A robot's drive wheel needs its own bearings, so that its knocks stay off the gearhead. This part holds them on the wheel arm. Distances run outward from the arm's outer face.

- The arm is 6.35 mm thick, with a 34.2 mm hole on the axle's line. The gearhead's pilot fills the hole's inner 3 mm. Four M5 threads lie on a 50 mm circle.
- A coupling 25 mm across turns between 11 and 41 mm.
- Two ball bearings, 12 x 28 x 8 mm, with rubber seals on both sides (6001-2RS), start at 45.65 and 63.65 mm. Their outer rings stand still and must slide in by hand. A DIN 472 circlip, 28 x 1.2 mm, holds them.
- The axle has a 16 mm collar just inboard of the bearings. Outboard of them it carries a 27.2 mm disc, from 75.65 to 77.65 mm, that throws off water.
- The wheel starts at 81.65 mm. It loads the axle with 107 N at 97.65 mm.
- Keep out hair and mop water. 400 a year.

Everything here is round and must share one axis, so the housing is turned from 6061-T6. The nose and both bearing seats are cut in one chucking, which keeps the bearings in line.

- A 34 mm spigot, 3 mm long, centres it in the arm and stays 0.35 mm clear of the gearhead's pilot.
- The 63 mm flange is 6.5 mm thick and takes the four screws.
- The body is 38 mm across. Its 30 mm bore clears the coupling by 2.5 mm and closes it in.
- At 45.65 mm a 24 mm neck forms the shoulder for the first bearing and clears the collar.
- The seat is 28.01 mm, a sliding fit, with a 29.4 x 1.3 mm groove for the circlip.

The body ends 6.5 mm short of the wheel. At the flange the wheel's 9.8 N m makes only 3 MPa, so stiffness and room set the walls, not strength.

The part in CadQuery (millimetres):

```python
"""Bearing housing. It shrouds the coupling and carries the wheel, whose knocks the gearhead's own bearings would not bear.

It lies along z, which runs outward from the robot's middle; the arm's outer face is at z = 132.35.
"""

import cadquery as cq

CLEAR = {3: 3.4, 4: 4.5, 5: 5.5, 6: 6.6}  # ISO 273 clearance holes
THICK = 6.35
LEAD_IN = 0.5
GEAR_FACE = 126
GEAR_PILOT = 34
BEARING = (12, 28, 8)
SEAT_PLAY = 0.01
BEARING_X = 178
SPACER_L = 10
OUTER_BEARING_X = BEARING_X + BEARING[2] + SPACER_L
CLIP_X = OUTER_BEARING_X + BEARING[2]
CLIP_GROOVE = (29.4, 1.3)
HOUSING_X, HOUSING_END, HOUSING_D, HOUSING_BORE, HOUSING_NECK = GEAR_FACE + THICK, 207.5, 38, 30, 24
FLANGE_D = 63
FLANGE_T = 6.5
FLANGE_PCD = 50
FLANGE_SPIGOT = 3
COLLAR_L = 4


def lathed(*outline):
    """A round piece along z from its half section, as (diameter, z)."""
    return cq.Workplane("XZ").polyline([(d / 2, z) for d, z in outline]).close().revolve(360, (0, 0, 0), (0, 1, 0))


c, seat, (groove, width) = LEAD_IN, BEARING[1] + SEAT_PLAY, CLIP_GROOVE
start, back = HOUSING_X - FLANGE_SPIGOT, HOUSING_X + FLANGE_T

housing = lathed((HOUSING_BORE + 2 * c, start), (GEAR_PILOT - 2 * c, start), (GEAR_PILOT, start + c), (GEAR_PILOT, HOUSING_X), (FLANGE_D - 2 * c, HOUSING_X),
                 (FLANGE_D, HOUSING_X + c), (FLANGE_D, back - c), (FLANGE_D - 2 * c, back), (HOUSING_D, back), (HOUSING_D, HOUSING_END - c), (HOUSING_D - 2 * c, HOUSING_END),
                 (seat + 2 * c, HOUSING_END), (seat, HOUSING_END - c), (seat, BEARING_X), (HOUSING_NECK, BEARING_X), (HOUSING_NECK, BEARING_X - COLLAR_L),
                 (HOUSING_BORE, BEARING_X - COLLAR_L), (HOUSING_BORE, start + c))
clip_groove = cq.Workplane("XY", origin=(0, 0, CLIP_X)).circle(groove / 2).extrude(width)
flange_bolts = (
    cq.Workplane("XY", origin=(0, 0, HOUSING_X))
    .polarArray(FLANGE_PCD / 2, 45, 360, 4)
    .circle(CLEAR[5] / 2)
    .extrude(FLANGE_T)
)

result = housing.cut(clip_groove).cut(flange_bolts)
```
